- Joins the left end of a gantry's cross beam to its rail carriage and holds the cross belt's motor.
- Datum: the beam's centreline in plan; heights from the beam's top; widths from the gantry's middle.
- Beam: 30 mm slotted profile, ending at 276 mm, slot for M6 in its top.
- Carriage: vertical face at 285 mm; four M3 threads, 20 x 20 mm, centred 25 mm ahead and 54 mm down.
- Motor: 42 mm square, shaft up, axis at 251 mm, flange 85 mm down; four M3 on a 31 mm square, 22 mm spigot. Its screws go in from above.
- The rails must be able to set the gantry's width at assembly, and the beam must not roll.
- Load: 55 N at a tool 498 mm below the beam's middle; with the tool near this end, up to the whole roll, 27 Nm, comes here.
- Damp; 20 a year.

One folded plate does all three jobs. Its upright web, 6 mm thick, bolts to the carriage. A tab at the top lies flat on the beam, and a foot at the bottom seats the motor.

The tab is 44 mm wide, more than the beam, so it holds the beam against rolling. Its two M6 screws go into nuts in the beam's slot. The bend reaches in to 273 mm, so the beam's designer is asked to end the beam at 272 mm here, 4 mm shorter. Of the 7 mm then left between web and beam end, the bend's inside radius takes 6; so the gantry can close by 1 mm at this end, or open, to the width that the rails dictate before they are drawn up.

The 27 Nm bends the 44 mm web in its own plane: 27,000 / (6 x 44² / 6) = 14 MPa. The web widens forward only where the offset carriage needs it.

The tab sets the plate's thickness. Between beam and web the same 27 Nm twists it. A 4 mm plate would see about 3 x 27,000 / (44 x 4²) = 115 MPa in shear, and 5052-H32 yields at some 110 MPa; 6 mm brings it down to 51 MPa, under half of that. The M3 screws are 10 mm long to suit, and the M6 screws 20 mm, as they also hold a drag chain's 6 mm arm on top of the tab.

The tab covers the two outer motor screws, so two 5.5 mm holes in it let the driver through; the inner two lie clear of its edge. All four are driven before the tab goes on the beam, whose sides would stand 1 mm in the key's way.

It is laser-cut from 5052, which folds well at this thickness, and its small holes are drilled after folding, as the nearest lie only 4 mm from a bend.

The part in CadQuery (millimetres):

```python
"""Motor end. x runs forward from the beam's centreline and y left from the gantry's middle; z is the height above the ground, with the beam's top at z = 490."""

import cadquery as cq

CLEAR = {3: 3.4, 4: 4.5, 5: 5.5, 6: 6.6, 8: 9}  # clearance holes, ISO 273 medium
SKIN = 2
HALF_W = 330
WALL_Y = HALF_W - SKIN
PROFILE = 30
HALF_P = PROFILE / 2
RAIL_Y = WALL_Y - HALF_P
TOP_RAIL_Z = 436
BLOCK_H = 13
BLOCK_HOLES = 20
BEAM_Z = 475
X_BLOCK_AHEAD = 25
PLATE_T = 6  # the beam's roll twists the tab
END_Y = RAIL_Y - HALF_P - BLOCK_H  # outer faces of the gantry's ends
BEAM_SCREW_Y = (248, 266)
BEAM_TAB_Y = 239
BEAM_TOP = BEAM_Z + HALF_P
STEPPER = 42
STEPPER_HOLES = 31
STEPPER_SPIGOT = 22
Y_MOTOR_Y = 251
Y_MOTOR_Z = 405

x0, x1, top = -STEPPER / 2 - 1, X_BLOCK_AHEAD + 18, BEAM_TOP + PLATE_T
toe_y = Y_MOTOR_Y - (STEPPER / 2 + 1)

# The bends have an inside radius of PLATE_T and start at these lines
bend_y = END_Y - 2 * PLATE_T
foot_bend_z = Y_MOTOR_Z + 2 * PLATE_T
tab_bend_z = top - 2 * PLATE_T

# The folded sheet's section: the foot, the upright plate and the beam's tab
sheet = (
    cq.Workplane("YZ", origin=(x0, 0, 0))
    .moveTo(toe_y, Y_MOTOR_Z)
    .lineTo(bend_y, Y_MOTOR_Z)
    .tangentArcPoint((END_Y, foot_bend_z), relative=False)
    .lineTo(END_Y, tab_bend_z)
    .tangentArcPoint((bend_y, top), relative=False)
    .lineTo(BEAM_TAB_Y, top)
    .lineTo(BEAM_TAB_Y, BEAM_TOP)
    .lineTo(bend_y, BEAM_TOP)
    .tangentArcPoint((END_Y - PLATE_T, tab_bend_z), relative=False)
    .lineTo(END_Y - PLATE_T, foot_bend_z)
    .tangentArcPoint((bend_y, Y_MOTOR_Z + PLATE_T), relative=False)
    .lineTo(toe_y, Y_MOTOR_Z + PLATE_T)
    .close()
    .extrude(x1 - x0)
)

outline = [
    (x0, Y_MOTOR_Z),
    (-x0, Y_MOTOR_Z),
    (-x0, Y_MOTOR_Z + 14),
    (x1, Y_MOTOR_Z + 14),  # it widens just above the foot's bend
    (x1, TOP_RAIL_Z + 18),
    (-x0, BEAM_Z),
    (-x0, top),
    (x0, top),
]
front = cq.Workplane("XZ", origin=(0, END_Y, 0)).polyline(outline).close().extrude(END_Y)

beam_tab = cq.Workplane("XY", origin=(0, 0, top))
carriage = cq.Workplane("XZ", origin=(X_BLOCK_AHEAD, END_Y - PLATE_T, TOP_RAIL_Z))
stepper_seat = cq.Workplane("XY", origin=(0, Y_MOTOR_Y, Y_MOTOR_Z + PLATE_T))
driver_y = Y_MOTOR_Y + STEPPER_HOLES / 2

result = (
    sheet.intersect(front)
    .copyWorkplane(beam_tab)
    .pushPoints([(0, y) for y in BEAM_SCREW_Y])
    .hole(CLEAR[6], PLATE_T)
    .copyWorkplane(carriage)
    .rarray(BLOCK_HOLES, BLOCK_HOLES, 2, 2)
    .hole(CLEAR[3], PLATE_T)
    .copyWorkplane(stepper_seat)
    .pushPoints([(0, 0)])
    .hole(STEPPER_SPIGOT + 0.3, PLATE_T)
    .copyWorkplane(stepper_seat)
    .rarray(STEPPER_HOLES, STEPPER_HOLES, 2, 2)
    .hole(CLEAR[3], PLATE_T)
    .copyWorkplane(beam_tab)
    .pushPoints([(-STEPPER_HOLES / 2, driver_y), (STEPPER_HOLES / 2, driver_y)])
    .hole(CLEAR[5], PLATE_T)  # for the driver
)
```
